Turning a tap's handle must turn a valve disc behind two seals, through 90 degrees between stops that may be forced with 6 N m, and this part links the two. In mm from the valve's seat, the disc's face is at 9.5, with two notches 4.1 wide and 1.2 deep from 4.4 off centre outward; the housing has stops at 13 to 17.5 (faces 2 off centre, between 12.7 and 14.9 across), a thrust face at 20.5 behind a 1 thick washer of 10.2 bore, and a 10 bore to 36 for two 7.5 x 1.5 O-rings, with a size 8 E-clip outside. The handle's hub begins at 45 with a 24-tooth spline for an 8 mm shaft, has an M3 set screw at 52 and a cross bar that meets the tip at 55.2; in a 16 bar test the shut disc pushes on the part with about 225 N, and the yearly need is 50,000.

Torque settles the material: the thinnest section, 6.6 mm, sees 16 x 6000 / (π x 6.6³) = 106 MPa in shear, or 184 MPa equivalent. Half-hard brass bar yields at about 250 MPa. It is turned, milled and hobbed.

Wings 14.5 mm across and 4 mm thick meet the stops, so a forced handle does not load the disc. Two tangs at their ends reach 1.2 mm into its notches. A 12.5 mm collar passes the disc's push to the washer: 225 N / 41 mm² = 5.5 MPa.

The 9.95 mm shank has grooves 7.6 mm across, which squeeze the O-rings by 20 per cent in the 10 mm bore. A cone in front of it leads the rings on. The 6.6 mm neck behind the spline gives the hob room to run out, and a 3.2 mm wide groove lets the set screw hold the handle on at any tooth.

CAD program (CadQuery, mm):

```python
"""Stem."""

from math import cos, radians, sin
import cadquery as cq

THREAD_LEAD = 0.7
BARREL_FRONT = 24
HOUSING_TOP = 36
COLLAR_BORE_END = 20.5
STOP_END = 17.5
SEAL_FITTED = 4
FIXED_T = 2.5
MOVING_T = 3
NOTCH_DEPTH = 1.2
COVER_L = 26
HUB_BACK = 54
BAR_AT = 60
BAND_D = 9.63
SCREW_D = 3
SCREW_AT = (BARREL_FRONT + COVER_L + HUB_BACK) / 2  # the hub's set screw
STEM_D, SHANK_END = 9.95, 39
STEM_START = SEAL_FITTED + FIXED_T + MOVING_T - NOTCH_DEPTH
STEM_END = BAR_AT - BAND_D / 2  # the handle is pushed on until its bar meets the tip
WING_D, WING_T, WING_END = 14.5, 4, STOP_END
TANG_GAP, TANG_H = 9, 2.2
COLLAR_D = 12.5
THRUST_T = 1
COLLAR_END = COLLAR_BORE_END - THRUST_T
STEM_GROOVES, STEM_GROOVE_D, STEM_GROOVE_W = (25, 30), 7.6, 2
CLIP_AT = HOUSING_TOP + 0.3
CLIP_GROOVE_D = 8
CLIP_GROOVE_W = 1.05
SPLINE_D, SPLINE_ROOT, SPLINE_TEETH, SPLINE_START = 8, 6.65, 24, 45.5
TOOTH_TIP, TOOTH_FOOT = 1.1, 5.5  # half angles of a tooth
WAIST_D, WAIST_START = 6.6, 42  # the cone behind it leads the O-rings onto the shank
SCREW_GROOVE_W = SCREW_D + 0.2


def radial(*points):
    """Corners of a half section, from (diameter, length) pairs."""
    return [(d / 2, z) for d, z in points]


def serration():
    """Outline of the spline."""
    tooth = [(SPLINE_ROOT, -TOOTH_FOOT), (SPLINE_D, -TOOTH_TIP), (SPLINE_D, TOOTH_TIP), (SPLINE_ROOT, TOOTH_FOOT)]
    corners = [(d / 2, radians(360 * k / SPLINE_TEETH + a)) for k in range(SPLINE_TEETH) for d, a in tooth]
    return [(r * cos(a), r * sin(a)) for r, a in corners]


def groove(d, floor_d, start, width):
    """The ring that a grooving tool takes out of a shaft of diameter d."""
    return cq.Workplane("XY", origin=(0, 0, start)).circle(d / 2 + 1).circle(floor_d / 2).extrude(width)


wings = (
    cq.Workplane("XY", origin=(0, 0, STEM_START))
    .circle(WING_D / 2)
    .extrude(WING_END - STEM_START)
    .intersect(cq.Workplane("XY").box(2 * WING_D, WING_T, 2 * WING_END))
)
# leaves a tang at each end
wings = wings.cut(
    cq.Workplane("XY", origin=(0, 0, STEM_START)).box(TANG_GAP, WING_D, TANG_H, centered=(True, True, False))
)

shaft = (
    cq.Workplane("XZ")
    .polyline(radial((0, WING_END), (COLLAR_D, WING_END), (COLLAR_D, COLLAR_END), (STEM_D, COLLAR_END), (STEM_D, SHANK_END), (WAIST_D, WAIST_START),
                     (WAIST_D, SPLINE_START), (SPLINE_D, SPLINE_START + THREAD_LEAD), (SPLINE_D, STEM_END - THREAD_LEAD),
                     (SPLINE_D - 2 * THREAD_LEAD, STEM_END), (0, STEM_END)))
    .close()
    .revolve(360, (0, 0, 0), (0, 1, 0))
)

# gaps between the teeth
gaps = (
    cq.Workplane("XY", origin=(0, 0, SPLINE_START))
    .circle(SPLINE_D)
    .polyline(serration())
    .close()
    .extrude(STEM_END - SPLINE_START)
)

stem = wings.union(shaft).cut(gaps)
for start in STEM_GROOVES:
    stem = stem.cut(groove(STEM_D, STEM_GROOVE_D, start, STEM_GROOVE_W))
stem = stem.cut(groove(STEM_D, CLIP_GROOVE_D, CLIP_AT, CLIP_GROOVE_W))
stem = stem.cut(groove(SPLINE_D, WAIST_D, SCREW_AT - SCREW_GROOVE_W / 2, SCREW_GROOVE_W))

result = stem
```
